The user sets a mower's cutting height by sliding this rod and letting a spring plunger lock it. We build 300 a year.

Datum: a fixed guide pin, with x forward and z up. The pin carries a plastic bush 8 mm in outside diameter. The plunger's 5 mm pin is fixed 17 mm above it. Both sit in an upright steel plate, 1.6 mm beside the rod, whose rear edge is 26 mm behind the guide pin.

The rod's front end pivots on a lever, also on an 8 mm bush. For the eight settings, from lowest to highest cut, that pivot stands at x/z = 170.3/-5.9, 160.6/-1.7, 150.9/1.5, 141.0/3.8, 131.2/5.2, 121.2/5.8, 111.2/5.4 and 101.2/4.2 mm. The mechanism must not travel beyond the first and last.

There is 150 mm of free room behind the guide pin. The locked rod holds up to 120 N of pull. It is moved by hand, without tools, often with wet fingers.

The lever's pivot moves on an arc, so the rod both slides and tilts. A flat rod with a slot over the guide bush allows that. The slot is 8.3 mm wide and 77 mm long, and its ends meet the bush at the two outer settings, so no separate stops are needed.

Eight 5.2 mm holes take the plunger. I place each from its own pivot position, because the tilt shifts them slightly: they come out 10.0 to 10.2 mm apart, with about 4.8 mm of metal between.

The sheet is 1.9 mm 304 stainless, laser-cut. It resists rust and wear at the holes; 120 N on a 5 mm pin bears with 120/(5 × 1.9) = 13 MPa. The front eye is reamed to 8 mm for its pressed bush.

The rear part is 37 mm high, to hold the row of holes above the slot, and ends in a 24 mm hole for a finger. At the highest setting it reaches 129 mm behind the guide pin, within the 150 mm.

The rod must not hurt a finger. At the lowest setting the hole lies 29 to 53 mm behind the guide pin, 3 mm clear of the upright plate's rear edge. With the hole 10 mm further forward, the plate would cover its front 7 mm and leave 17 mm, in which a finger can be nipped. The laser also leaves sharp edges, which could cut a wet finger that pulls on them: those of the finger hole and of the whole outline are rounded to 0.5 mm on both faces.

CAD program (CadQuery, mm):

```python
"""Height rod. Flat, with its eye at the origin, x forward and y up (the brief's z): one hole for each cutting height, and a slot whose ends are the stops."""

import math
import cadquery as cq

THIN = 1.9
THICK = 3.04
ARM_Z = 122
CUT_LOW = 22
CUT_HIGH = 65
SETTINGS = 8
CUTS = [CUT_LOW + (CUT_HIGH - CUT_LOW) * k / (SETTINGS - 1) for k in range(SETTINGS)]
SHAFT_X = 110
SHAFT_Z = 166
SHAFT_D = 19.05
STOP_REACH, BEAD_R, STOP_DROP = 70, 5, SHAFT_D / 2 + THICK / 2
LEVER_PIN = (25, 112)
GUIDE_X = -10
GUIDE_Z = 275
PLUNGER_UP = 17
INDEX_HOLE = 5.2
FLANGED_BUSH_OD = 8  # housing bore


def point(place, x=0, y=0, z=0):
    return (place * cq.Location((x, y, z))).toTuple()[0]


def shaft_angle(cut):
    """How far the lever is turned back for a cutting height, in degrees."""
    return math.degrees(math.asin((cut + ARM_Z - BEAD_R - SHAFT_Z) / math.hypot(STOP_REACH, STOP_DROP)) + math.atan2(STOP_DROP, STOP_REACH))


def shaft_place(cut):
    return cq.Location((SHAFT_X, 0, SHAFT_Z), (0, 1, 0), -shaft_angle(cut))


def rod_place(cut):
    """The height rod: its eye is on the lever, its slot runs back over the guide pin."""
    x, y, z = point(shaft_place(cut), LEVER_PIN[0], 0, LEVER_PIN[1])
    return cq.Location((x, y, z), (0, 1, 0), -math.degrees(math.atan2(z - GUIDE_Z, x - GUIDE_X)))


def on_rod(cut, up):
    x, _, z = point(rod_place(cut).inverse, GUIDE_X, 0, GUIDE_Z + up)
    return x, z


far, near, slot = on_rod(CUT_LOW, 0)[0], on_rod(CUT_HIGH, 0)[0], FLANGED_BUSH_OD + 0.3
high, finger_r = PLUNGER_UP + 10, 12

rod = (
    cq.Workplane("XY")
    .polyline([(10, -10), (10, 10), (near + 45, 10), (near + 15, high), (far - 60, high), (far - 60, -10)])
    .close()
    .extrude(THIN)
    .edges("|Z")
    .fillet(9)
    .pushPoints([(far - 41, (high - 10) / 2)])
    .circle(finger_r)
    .cutThruAll()  # for a finger, clear of the upright plate at the lowest setting
    .faces("|Z")
    .edges()
    .fillet(0.5)  # the edges that a hand touches
)

result = (
    rod.pushPoints([(0, 0)])
    .circle(FLANGED_BUSH_OD / 2)
    .cutThruAll()
    .pushPoints([((far + near) / 2, 0)])
    .slot2D(near - far + FLANGED_BUSH_OD, slot)
    .cutThruAll()
    .pushPoints([on_rod(cut, PLUNGER_UP) for cut in CUTS])
    .circle(INDEX_HOLE / 2)
    .cutThruAll()
)
```
